An air shower is lifted by four M12 eye bolts in its roof. Two beams across the roof, one near each end, lead the pull to the side cases; 600 beams a year. Lengths count from the beam's middle.

- Each beam lies between the ceiling sheet and the lid, 77.6 mm apart. It is welded to the ceiling, and the lid rests on it.
- It has a strip 200 wide. The lid's side rails begin 672 out at both ends.
- The eye bolts stand at 550 on each side and pull up with 1250 N each.
- The bolts of the side cases hold the beam down at 460 and 640 on each side. They come up from below, 30 off the beam's centre line, and must be reachable for welding in their anchorages.
- Two door cables cross the beam 180 left of the middle, at half its height.

The ceiling is flat and the lid needs a seat, so I choose a hat section that stands on its brims. Its open side leaves room to weld anchorages in before the beam goes onto the ceiling, and the ceiling then closes it.

It is 120 wide over the legs, which takes in the case bolts 30 off centre. Brims of 18 carry the spot welds, so it needs 156 of the strip. At 77.6 high it just fills the gap, and at 1340 long it stops 2 short of each side rail.

Between two case bolts 180 apart, an eye bends it by 1250 x 180 / 4 = 56 N m. The section modulus is about 8,000 mm3, so that is 7 MPa in 1.52 mm stainless 304. The eyes' holes are 16, which allows for welding errors. Both legs have a hole of 14 for the cables, with a grommet. Laser and brake make it without tooling.

The part in build123d (millimetres):

```python
"""Roof beam."""

import math
from build123d import *

SKIN = 1.21
STOUT = 1.52
WIDE = {4: 5, 5: 6.5, 6: 7.5, 8: 11, 12: 16}  # clearance holes that meet a welded frame
GROMMET_SMALL = 14
WIDTH = 1400
ROOF_H = 80
CASE_W = 300
WALL_X = WIDTH / 2 - CASE_W
CASE_X = WALL_X + CASE_W / 2
BRIM = 18
ROOF_LIP = 28
BEAM_W = 120
BEAM_L = WIDTH - 2 * ROOF_LIP - 4
BEAM_H = ROOF_H - 2 * SKIN
HEAD_CABLE_X = -180


def sheet_section(points, t, radii=None):
    """The section of a bent sheet. The points are the sharp corners of one face, and the metal lies to their left."""
    points = [Vector(*p) for p in points]
    ways = [(b - a).normalized() for a, b in zip(points, points[1:])]
    lefts = [Vector(-w.Y, w.X) for w in ways]
    with BuildSketch() as section:
        with BuildLine():
            for face in (0, t):
                last = points[0] + lefts[0] * face
                for k, corner in enumerate(points[1:-1]):
                    inner = radii[k] if radii else t
                    reach = inner + t if ways[k].cross(ways[k + 1]).Z > 0 else -inner
                    middle = (lefts[k] + lefts[k + 1]).normalized()
                    centre = corner + middle * (reach / middle.dot(lefts[k]))
                    arc = [centre + way * (face - reach) for way in (lefts[k], middle, lefts[k + 1])]
                    Line(last, arc[0])
                    ThreePointArc(*arc)
                    last = arc[2]
                Line(last, points[-1] + lefts[-1] * face)
            for k in (0, -1):
                Line(points[k], points[k] + lefts[k] * t)
        make_face()
    return section.sketch


def cut_edges(part, t):
    """The edges round the outline of a bent sheet, on both its faces."""
    cut = [face for face in part.faces() if any(math.isclose(edge.length, t) for edge in face.edges())]
    return [edge for face in cut for edge in face.edges() if not math.isclose(edge.length, t)]


def fold(plane, points, t, length, radii=None, edge_break=0):
    """A length of bent sheet, half of it to each side of the plane."""
    if edge_break:
        with BuildPart() as strip:
            fold(plane, points, t, length, radii)
            chamfer(cut_edges(strip.part, t), edge_break)
        add(strip.part)
    else:
        extrude(plane.offset(-length / 2) * sheet_section(points, t, radii), length, dir=plane.z_dir)


def hat(width, height, t):
    """The corners of a hat section that stands on its brims."""
    half = width / 2 - t
    return [(-width / 2 - BRIM, 0), (-half, 0), (-half, height - t), (half, height - t), (half, 0), (width / 2 + BRIM, 0)]


def holes(plane, spots, d, reach=5):
    """Round holes at the spots of a plane, as deep as the reach to each side of it."""
    with Locations(*[plane * Pos(*spot) for spot in spots]):
        Cylinder(d / 2, 2 * reach, mode=Mode.SUBTRACT)


with BuildPart() as beam:
    fold(Plane.YZ, hat(BEAM_W, BEAM_H, STOUT), STOUT, BEAM_L)
    holes(Plane.XY.offset(BEAM_H), [(-CASE_X, 0), (CASE_X, 0)], WIDE[12])
    holes(Plane.XZ, [(HEAD_CABLE_X, BEAM_H / 2)], GROMMET_SMALL, BEAM_W)

result = beam.part
```
